Inside a contactor, a partition must part the 400 V arc chambers from the magnet and guide the contact carrier's rear.

Datum is the plane where the chambers end, and the case's middle. In front are chambers 7.5 wide at -17.2, -8.6, 0 and 8.6, from 3.5 to 11.9 above and below; the case's side cuts the first off at -20.6. Wire ends may fall in beside the terminal screws, just left of each, at 13.1 to 14.8; keep them off the contacts. The carrier's leg, 7 high, passes at 16.1 to 19.6 right and moves 3 left. Two coil leads, 3 wide, come through at 14 to 17.5 right, 10 above and below.

Behind the plane, the coil former starts at 1.5 (its flanges are at -14.1 and 6.5), rubber pads at 7.5 (20.1 left and right, up to 12 high) and the magnet's outer legs at 8.5 (13 to 18.5 above and below). All must be kept down. Base ribs at -10, 1 and 10.5 end at 8.3. The room is 42 x 41 mm; its corners are taken beyond 15.9 x 19.

Everything here enters from the front, so the partition can do its work by being trapped: no fastener, just ribs. It is moulded in PA6-GF30 V0 in two halves without slides, since every feature points forwards or back.

The plate is 1.2 mm thick. Eight plugs rise 1 mm into the chambers, so that an arc's path from pole to pole has to go round the end of each wall. Their 20° flanks find the chambers by themselves. Eight baffles, 6.4 mm high, stand beside the screws and catch wire ends.

To the rear, three pairs of ribs stand on those of the base and stop 0.2 mm short of the magnet, so the armature still slides. Other ribs keep the rubber pads down, and pads 0.3 mm high touch the coil former. An open slot at the right lets the carrier's leg travel, and two windows pass the leads.

The model, in FreeCAD:

```python
"""Partition. Shuts the arc chambers toward the magnet, and is the rear guide of the carrier.

x runs right, y to the rear and z up, from the middle of the case's front face; the chambers end at y = 23.5.
"""

import math

import FreeCAD as App
import Part
from FreeCAD import Vector

WIDTH = 45
SIDE_X, BODY_Z, WALL, DRAFT = WIDTH / 2, 22, 1.5, 0.5
FIT = 0.1
PLAY = 0.2
SIDES = (1, -1)
FLOOR_Y = 51
PITCH = 8.6
BAY_W = 7.5
BAYS = [PITCH * i for i in range(-2, 3)]
POLES, COIL_X = BAYS[:4], BAYS[4]
ROW_Z, COIL_ROW_Z = 16.3, 16.9
SCREW_D = 3
WELL_W = 5.6
ROOM_HALF = 3.2
CROSS_WALL = 4.4
STROKE = 3
CONTACT_Y = 19.2
TIP_Z = 9.4
BLADE_W = 4.2
CARRIER_D = 8.4
CARRIER_H = 7
LEG_X = 16.1
PARTITION_Y, PARTITION_T, PLUG_H = CONTACT_Y + CARRIER_D / 2 + FIT, 1.2, 1
MAGNET_Y = 38
STACK = 12
OUTER_LEG = (13, 18.5)
BOBBIN_X = (-14.8, 7.2)
FLANGE_T = 1.4
BOBBIN_D = 26
RIB_XS, RIB_T, RIB_Y, RIB_Z = (-10, 1, 10.5), 1.2, MAGNET_Y - STACK / 2 - PLAY, OUTER_LEG[0] + 0.5
CUSHION_D = 20
CUSHION_H = 24
LEAD_Z = TIP_Z + COIL_ROW_Z - ROW_Z
LEAD_W = 3
TAB_T = 1
BACKING_X = SIDE_X - TAB_T - 0.9
ARM_W = 5
ARM_X, INNER_Z = SIDE_X - WALL - ARM_W / 2, BODY_Z - WALL
ROOT_X, ROOT_Z = ARM_X - ARM_W / 2 - FIT, INNER_Z - WALL


def slab(x0, x1, z0, z1):
    """A box as thick as the partition, in its place."""
    return Part.makeBox(x1 - x0, PARTITION_T, z1 - z0, Vector(x0, PARTITION_Y, z0))


def drafted(x0, x1, z0, z1, y0, y1, angle=DRAFT):
    """A block from y0 to y1 with mould draft, narrowing away from y0."""
    height = abs(y1 - y0)
    inset = height * math.tan(math.radians(angle))
    block = Part.makeWedge(x0, y0, z0, z0 + inset, x0 + inset,
                           x1, y0 + height, z1, z1 - inset, x1 - inset)
    if y1 < y0:
        block = block.mirror(Vector(0, y0, 0), Vector(0, 1, 0))
    return block


def patches(xs, width, z0, z1):
    """Limits (x0, x1, z0, z1) of a rectangle at each x, above and below the middle."""
    return [(x - width / 2, x + width / 2, min(s * z0, s * z1), max(s * z0, s * z1))
            for x in xs for s in SIDES]


def corners(x0, x1, z0, z1):
    """Limits of a rectangle and its mirror images left and right, above and below."""
    return patches([s * (x0 + x1) / 2 for s in SIDES], x1 - x0, z0, z1)


side, top, rear = SIDE_X - WALL - PLAY, INNER_Z - PLAY, PARTITION_Y + PARTITION_T
openings = corners(ROOT_X - PLAY, SIDE_X, ROOT_Z - PLAY, BODY_Z)
openings.append((LEG_X - STROKE - PLAY, SIDE_X, -CARRIER_H / 2 - PLAY, CARRIER_H / 2 + PLAY))
openings += patches([COIL_X - 1], WELL_W, LEAD_Z - LEAD_W / 2 - 0.5, LEAD_Z + LEAD_W / 2 + 0.5)
partition = slab(-side, side, -top, top)
for opening in openings:
    partition = partition.cut(slab(*opening))

blocks = []
# A plug enters each chamber, so that the pole walls end in grooves
for x0, x1, z0, z1 in patches(POLES, BAY_W - 2 * FIT, CARRIER_H / 2 + PLAY, ROW_Z - CROSS_WALL - FIT):
    blocks.append(drafted(max(x0, FIT - BACKING_X), x1, z0, z1, PARTITION_Y, PARTITION_Y - PLUG_H, 20))

# A baffle beside each pole's terminal screw keeps wire ends and dirt off the contacts
for patch in patches([x - WELL_W / 4 for x in POLES], WELL_W / 2 - 0.6,
                     ROW_Z - ROOM_HALF + 0.3, ROW_Z - SCREW_D / 2 - PLAY):
    blocks.append(drafted(*patch, PARTITION_Y, CONTACT_Y - BLADE_W / 2, 2 * DRAFT))

# Ribs stand on those of the base and keep the magnet down; others keep the cushions and the bobbin down
flanges = [BOBBIN_X[0] + FLANGE_T / 2, BOBBIN_X[1] - FLANGE_T / 2]
ends = [s * (side - RIB_T / 2) for s in SIDES]
for xs, z0, z1, y in ((RIB_XS, RIB_Z, top, RIB_Y),
                      (ends, CARRIER_H, CUSHION_H / 2, FLOOR_Y - CUSHION_D - PLAY)):
    for patch in patches(xs, RIB_T, z0, z1):
        blocks.append(drafted(*patch, rear, y))
for x in flanges:
    blocks.append(drafted(x - RIB_T / 2, x + RIB_T / 2, -CARRIER_H / 2, CARRIER_H / 2,
                          rear, MAGNET_Y - BOBBIN_D / 2))

result = partition.multiFuse(blocks).removeSplitter()
Part.show(result)
```
